Holds the two spindle bearings of a rotary axis in its aluminium housing. Datum: the housing's seat, z = 0, positive toward the chuck.

- Housing: 55 mm bore from z = -12 to 0.
- A clamp plate with an 80.3 mm opening presses down at z = 3. Its recess is 86.5 mm across.
- Bearings: two 7005, 25 x 47 x 12, back to back. The upper one ends at z = 20.5. The spacer between the inner rings is 9.98 mm long, and the pair needs preload from closing a gap of 0.02 mm.
- The spindle's head, 48 mm across, turns from z = 21.5 to 27. Around it the chuck's back plate has a recess 60 mm across and 5.5 mm deep, open downward at z = 21.5.
- Fine dust must stay out of the upper bearing.
- About 1.1 kN on a bearing; up to 60 °C.
- 400 needed each year.

The fit has to survive warming by 40 K. Aluminium would grow 0.02 mm more than the bearing across 47 mm and lose its hold, so the sleeve is C45, turned from hollow bar. Both seats are ground to K6 in one holding, which keeps them in line.

A land exactly 10 mm long separates the outer rings. Against the 9.98 mm spacer it gives the 0.02 mm for preload. The land's bore of 42 mm leaves the outer rings a shoulder and clears the spacer.

The pilot is 54.98 mm, so 4 mm of wall stands round the lower bearing. A collar of 86 x 3 mm takes the clamp plate's pressure, and an 80 mm neck passes through the plate.

On top a ring, 49 mm inside and 59 mm outside, rises 6 mm and reaches 5 mm into the back plate's recess. It leaves 0.5 mm to the spindle's head, to the recess's wall and to its floor. Dust has to climb over it through grease.

The part in build123d (millimetres):

```python
"""Bearing sleeve."""

from build123d import *

EDGE = 0.5  # the usual chamfer
HOUSING_TOP = 42
HOUSING_BOTTOM = -26
PLATE_T = 10
BEARING_D = 47
BEARING_W = 12
BEARING_LAND = 42
HOUSING_SEAT = BEARING_D - 0.005
LAND_L = 10
DISC_D = 48
DISC_T = 5.5
DAM_W, DAM_GAP = 5, 0.5  # a ring on the sleeve that reaches up into the back plate: a greased labyrinth
NECK_D, NECK_H, NECK_GAP = 80, 10.5, 1
SLEEVE_COLLAR, SLEEVE_COLLAR_T, SLEEVE_PILOT = 86, 3, 55
SPIGOT_PLAY = 0.02
HOUSING_H = HOUSING_TOP - HOUSING_BOTTOM
NECK_Z = HOUSING_H + NECK_H
FLANGE_Z = NECK_Z + NECK_GAP
DISC_Z = FLANGE_Z + DISC_T
BEARING_Z = NECK_Z - 2 * BEARING_W - LAND_L
DAM_BORE = DISC_D + 2 * DAM_GAP
DAM_D = DAM_BORE + 2 * DAM_W
SLEEVE_Z = HOUSING_H - PLATE_T
ON_Z = (Align.CENTER, Align.CENTER, Align.MIN)


def turned(profile):
    """A solid of revolution about z, from its (radius, z) corners."""
    with BuildPart() as part:
        with BuildSketch(Plane.XZ):
            Polygon(*profile, align=None)
        revolve(axis=Axis.Z)
    return part.part


def sleeve_profile():
    """The outside, upward; z = 0 lies on the floor of the housing's top pocket."""
    low, neck, top, pilot = BEARING_Z - SLEEVE_Z, NECK_Z - SLEEVE_Z, DISC_Z - DAM_GAP - SLEEVE_Z, (SLEEVE_PILOT - SPIGOT_PLAY) / 2
    return [(pilot - EDGE, low), (pilot, low + EDGE), (pilot, 0), (SLEEVE_COLLAR / 2, 0), (SLEEVE_COLLAR / 2, SLEEVE_COLLAR_T),
            (NECK_D / 2, SLEEVE_COLLAR_T), (NECK_D / 2, neck - EDGE), (NECK_D / 2 - EDGE, neck), (DAM_D / 2, neck), (DAM_D / 2, top)]


profile = sleeve_profile()
low, neck, top = profile[0][1], profile[-2][1], profile[-1][1]
with BuildPart() as sleeve:
    add(turned([(BEARING_LAND / 2, low), *profile, (DAM_BORE / 2, top), (DAM_BORE / 2, neck), (BEARING_LAND / 2, neck)]))
    with Locations((0, 0, low), (0, 0, neck - BEARING_W)):
        Cylinder(HOUSING_SEAT / 2, BEARING_W, align=ON_Z, mode=Mode.SUBTRACT)

result = sleeve.part
```
